Outer arm of a folding multirotor, between the fold and the motor. All distances run outward from the fold's joint face.

- The fold has a 30.2 mm seat with a shoulder at 3 mm. A 3 mm pin enters from above at 8 mm. Its sleeve grips the tube as far as 58.5 mm.
- The motor's axis is at 348 mm. Two clamps for a 30 mm tube, each 8 mm long, sit 46.5 mm to either side of it. The inner one has a 3 mm pin from above. Two more such clamps, for a speed controller, sit at 187.5 and 284.5 mm.
- Three leads lie inside in a coil about 25 mm across. A plug closes the outer end.
- Load: 120 N upward at the motor.
- The motor must stand upright without adjustment.
- Every gram counts. 240 a year, outdoors.

The seats fix the outside at 30 mm, so the wall is my choice. Bending is worst where the sleeve lets go: 120 N × 289.5 mm = 35 N m, which is 54 MPa with a 1 mm wall. 6061-T6 carries that easily. A 1.5 mm wall would add about 46 g to each 97 g tube for strength that is not needed. The 28 mm bore also passes the coil of leads.

It is stock tube, sawn to 395.5 mm. Sawn ends are poor references, so the tube stops 0.5 mm short of the shoulder, and the pins alone set its place and angle. Their two 3.03 mm holes go through the upper wall only, 4.5 and 298 mm from the inner end. Both are reamed in one jig, which keeps motor and fold in line.

The outer end stands 0.5 mm past the last clamp. A 0.4 mm chamfer on the inner end leads it into its seat.

The model, in build123d:

```python
"""Arm tube. x runs outward from its inner end, which lies 3.5 mm outward of the fold's joint face, and z is up.
FOLD_R (the joint face), MOTOR_R and ARM_END are measured from the middle of the aircraft."""

from build123d import *

UP = (Align.CENTER, Align.CENTER, Align.MIN)
MOTOR_R = 635
TUBE_D, TUBE_WALL, TUBE_CHAMFER = 30, 1, 0.4
CLAMP_T = 8
MOTOR_CLAMP_X = 46.5
ARM_END = MOTOR_R + MOTOR_CLAMP_X + CLAMP_T / 2 + 0.5
KEY_HOLE = 3.03
FOLD_R = 287
SHOULDER = 3
TUBE_END, KEY_X = SHOULDER + 0.5, 8  # a sawn tube is placed by its pin alone, and ends short of the shoulder


def tube(d, wall, length):
    with BuildPart() as part:
        with BuildSketch(Plane.YZ):
            Circle(d / 2)
            Circle(d / 2 - wall, mode=Mode.SUBTRACT)
        extrude(amount=length)
    return part.part


def rims(part, d):
    return part.edges().filter_by(GeomType.CIRCLE).filter_by(lambda e: abs(e.radius - d / 2) < 0.001)


ARM_L = ARM_END - FOLD_R - TUBE_END
ARM_KEYS = [r - FOLD_R - TUBE_END for r in (FOLD_R + KEY_X, MOTOR_R - MOTOR_CLAMP_X)]

with BuildPart() as part:
    add(tube(TUBE_D, TUBE_WALL, ARM_L))
    chamfer(rims(part, TUBE_D).sort_by(Axis.X)[0], TUBE_CHAMFER)
    with Locations(*[(x, 0) for x in ARM_KEYS]):
        Cylinder(KEY_HOLE / 2, TUBE_D, align=UP, mode=Mode.SUBTRACT)

result = part.part
```
